Background: a 1/4-100 stainless screw pushes a carriage in steps of nanometres. It needs a fixed thread to advance through, and that part also carries the motor.

Requirements, with z along the screw from the holder's back face:
- pass through a holder 8 mm thick with a 9.6 mm bore, and be clamped there by a 3/8-40 nut 4.5 mm thick on the far side;
- guide the screw with little tilt, under 30 N of thrust that pushes this part towards -z;
- stop the screw's collar at z = 14;
- carry a motor plate with a 3/8-40 thread, which lies from z = -4.5 to -8.5 and must seat squarely;
- leave the motor's jaws free, from z = -10.5 downwards;
- run in high vacuum with a trace of grease, without seizing;
- 600 a year.

A stainless screw needs a different metal round it, so that the threads don't seize in vacuum. I choose phosphor bronze; brass would give off zinc. It is turned, with the fits cut in one chucking.

The fine thread runs the full 22.5 mm, from z = -8.5 to 14, which is 3.5 screw diameters and keeps tilt small. The front end is the collar's stop.

The 9.525 mm barrel fits the holder with 0.075 mm of play. It is plain for 7 mm and then threaded, so the nut stands on full thread. A flange 13 mm across and 4.5 mm thick seats on the holder's back. Thrust tries to pull this flange away, so the nut carries the 30 N.

Behind the flange a relief, 8.7 mm across and 1 mm wide, lets the motor plate screw up flat against it. The 3 mm tail thread beyond holds the plate, and 1.2 mm of wall remains at the relief.

CAD program (build123d, mm):

```python
"""Bush."""

from build123d import *

EDGE = 0.4
SCREW_D = 6.35
BARREL_D = 9.525
BARREL_L = 14
FLANGE_D, FLANGE_T = 13, 4.5
RELIEF_D, RELIEF_W = 8.7, 1
SPIGOT_H = 3
PLATE_T = 1
UP = (Align.CENTER, Align.CENTER, Align.MIN)
DOWN = (Align.CENTER, Align.CENTER, Align.MAX)


def rim(part, end):
    """The outer edges of the lowest (0) or highest (-1) face."""
    return part.faces().sort_by(Axis.Z)[end].outer_wire().edges()


with BuildPart() as bush:
    Cylinder(BARREL_D / 2, BARREL_L, align=UP)
    Cylinder(FLANGE_D / 2, FLANGE_T, align=DOWN)
    Cylinder(RELIEF_D / 2, FLANGE_T + RELIEF_W, align=DOWN)
    with Locations((0, 0, -FLANGE_T - RELIEF_W)):
        Cylinder(BARREL_D / 2, PLATE_T + SPIGOT_H - RELIEF_W, align=DOWN)  # tail, screwed into the motor plate
    chamfer(rim(bush, 0) + rim(bush, -1), EDGE)
    Hole(SCREW_D / 2)

result = bush.part
```
